Rain must not get into the box past the connector's shoulder. Your part seals that joint, on the outside of the wall.

The shoulder is the datum. Its nearly flat seat is 17.2 mm across, on a body of 18.8 mm that the seal shouldn't overhang. An M12 x 1.5 shank, 11.85 mm over the thread, sticks out of it and passes through a wall hole of 12.2 to 12.5 mm. The installer slips the seal over the thread by hand and tightens a nut from inside by about a fifth of a turn past contact. That should squeeze it by some 20%. Outdoor use, -40 to +90 °C in the air, for many years. We need 1,000,000 a year at the lowest cost.

Silicone stays elastic at -40 °C and stands heat and sun, so it suits a seal that is tightened once and left. A plain flat ring can be stamped from sheet with a steel-rule die, which needs no rubber mould.

The nut's travel sets the thickness. A fifth of a turn at 1.5 mm pitch is 0.3 mm, which is 20% of 1.5 mm.

The 12 mm hole slips over the 11.85 mm thread. The outside is 18.5 mm, just inside the body's 18.8 when the installer centres the ring. That makes the rim 3.25 mm wide, stiff enough to cut cleanly and handle. Round the largest wall hole, 12.5 mm, the seat still presses on a band (17.2 - 12.5) / 2 = 2.35 mm wide when all is centred.

Nothing in the ring limits the squeeze, so the installer must keep to the fifth of a turn.

The part in OpenSCAD (millimetres):

```openscad
// Washer.

$fn = 96;

THREAD_D = 12;
WASHER_D = 18.5;
WASHER_T = 1.5;

module washer() {
    linear_extrude(WASHER_T)
        difference() {
            circle(d = WASHER_D);
            circle(d = THREAD_D);
        }
}

washer();
```
